Oil dripping from a filling head must not reach the belt and rails below it, so the beam under the head needs a cover that stays still while the carriage passes. Heights count from the beam's underside, and positions from its middle. End blocks and column tops support the cover at 62 mm, with M4 threads at (±231.75, ±43); the columns' outsides are 494 mm apart. Below it runs a carriage plate with its top at 51.8 mm, and screw heads up to 55.8 mm within 48 mm of the centreline. The carriage's risers pass on both sides with inner faces at ±67 mm, and the head's underside passes at 74 mm. A hand may lean on mid-span with 50 N. The yearly need is 120.

The cover can be held only at its ends, because the carriage reaches out from under both long edges. The free span is 450 mm.

A flat 3 mm strip would sag 4.6 mm under 50 N and leave a 10 mm slit above the carriage plate. I turn the edges down into solid lips, 9 mm wide, making the section 12 mm high. Sag falls to 50 × 450³ / (48 × 70 000 × 5500) ≈ 0.25 mm, and the slit to 1.2 mm.

The same section runs the full length, so it is extruded in 6063-T6, sawn to 494 mm and drilled with four 4.5 mm holes in a jig. At 130 mm wide it passes each riser with 2 mm to spare. The web's underside clears the moving screw heads by 6.2 mm. Anodising protects it from oil and wiping.

The part in build123d (millimetres):

```python
"""X cover."""

from build123d import *

UP = (0, 0, 1)
CLEARANCE = {3: 3.4, 4: 4.5, 5: 5.5, 6: 6.6}
POINT = 0.3  # height of a 118 degree drill's point, in diameters
EDGE_BREAK = 0.3  # on all cut edges that a hand meets; those of milled pieces are chamfered on the machine and drawn sharp


def four(a, b, centre=(0, 0)):
    return [(centre[0] + i * a, centre[1] + j * b) for i in (-1, 1) for j in (-1, 1)]


def xy(pattern, z):
    return [(a, b, z) for a, b in pattern]


CONSOLE_W = 430
SHELL_X = CONSOLE_W / 2
COVER_W, COVER_H, COVER_WEB, COVER_LIP, COVER_TOP = 130, 12, 3, 9, 65
X_AXIS = dict(length=477, motor=-207, idler=205.5, rail=400, rail_at=0, holes=7, first=-120, last=120, now=-120, block=231.75)
END_BLOCK_PORT = 43
COLUMN_W = 32
COLUMN_X = SHELL_X + COLUMN_W


def facing(spot, way):
    return Location(Plane(spot, z_dir=way))


def turned(outline):
    """A solid about z from its (radius, z) outline."""
    with BuildPart() as solid:
        with BuildSketch(Plane.XZ):
            Polygon(*outline, align=None)
        revolve(axis=Axis.Z)
    return solid.part


def cut_hole(spots, way, outline, **sizes):
    """Sinks a hole of this (radius, -depth) outline at each spot of a face that looks along way. The sizes name its tools."""
    cutter = turned(outline)
    with Locations(*[facing(spot, way) for spot in spots]):
        add(cutter, mode=Mode.SUBTRACT)


def drill(spots, way, d, depth, through=True):
    cut_hole(spots, way, [(0, 0), (d / 2, 0), (d / 2, -depth), (0, -depth - (0 if through else POINT * d))], kind="drill", d=d, depth=depth, through=through)


def break_edges(edges):
    """Cut edges of sheet and extrusions that a hand meets; they are brushed after the laser or the saw."""
    chamfer(edges, EDGE_BREAK)


def mirrored(half):
    """A closed outline from its half on the positive side."""
    return half + [(-a, b) for a, b in reversed(half) if a]


def cover_section():
    half, lip, low, under, e = COVER_W / 2, COVER_W / 2 - COVER_LIP, COVER_TOP - COVER_H, COVER_TOP - COVER_WEB, EDGE_BREAK
    return mirrored([(half - 0.8, COVER_TOP), (half, COVER_TOP - 0.8), (half, low + e), (half - e, low), (lip + e, low), (lip, low + e), (lip, under)])


with BuildPart() as cover:
    with BuildSketch(Plane.YZ):
        Polygon(*cover_section(), align=None)
    extrude(amount=COLUMN_X, both=True)
    break_edges(cover.faces().filter_by(Axis.X).edges())
    drill(xy(four(X_AXIS["block"], END_BLOCK_PORT), COVER_TOP), UP, CLEARANCE[4], COVER_WEB)

result = cover.part
```
